Two linear actuators lift a mower's head, and each end of each has a fork 32 mm wide with 16 mm bores that straddles a 10 mm steel plate; this pin joins them and carries 6 kN while the joint turns slowly. It goes in from the inner side, where there is room, but a chassis wall stands 29 mm beyond the fork's outer face. The joints work in mud and rain and must come apart in the yard with hand tools, and 800 pins are needed a year.

A bolt would put its thread in the bore or need a nut in the narrow gap at the wall. A headed pin with a spring clip needs neither.

I turn it from C45 bar, 15.85 mm in diameter, which leaves 0.15 mm in the bores, enough for 8 µm of zinc on each side. Two sections share the shear: 6,000 / (2 × 197 mm²) = 15 MPa. On the 10 mm plate the pressure is 38 MPa.

The head is 22 mm across and 4 mm thick. The clip's groove, 12 mm in diameter, starts 32.2 mm from the head, so the clip sits just off the fork. The pin ends 5.2 mm beyond the fork, less than half the gap to the wall, and its tip is chamfered 0.8 mm to find the bores.

The part in CadQuery (millimetres):

```python
"""Actuator pin."""

import cadquery as cq

PIN_D = 16
FORK_W = 32

CLIP_T, CLIP_GROOVE = 1.3, 12  # DIN 6799


def pin_section(grip):
    """A headed pin with a groove for its clip; the head stands on z = 0."""
    d, groove = PIN_D - 0.15, -grip - 0.2
    return [
        (0, groove - 5),
        (d / 2 - 0.8, groove - 5),
        (d / 2, groove - 5 + 0.8),
        (d / 2, groove - CLIP_T - 0.05),
        (CLIP_GROOVE / 2, groove - CLIP_T - 0.05),
        (CLIP_GROOVE / 2, groove),
        (d / 2, groove),
        (d / 2, 0),
        (22 / 2 - 0.5, 0),
        (22 / 2, 0.5),
        (22 / 2, 4 - 0.5),
        (22 / 2 - 0.5, 4),
        (0, 4),
    ]


ACTUATOR_PIN = pin_section(FORK_W)

result = cq.Workplane("XZ").polyline(ACTUATOR_PIN).close().revolve(360, (0, 0), (0, 1))
```
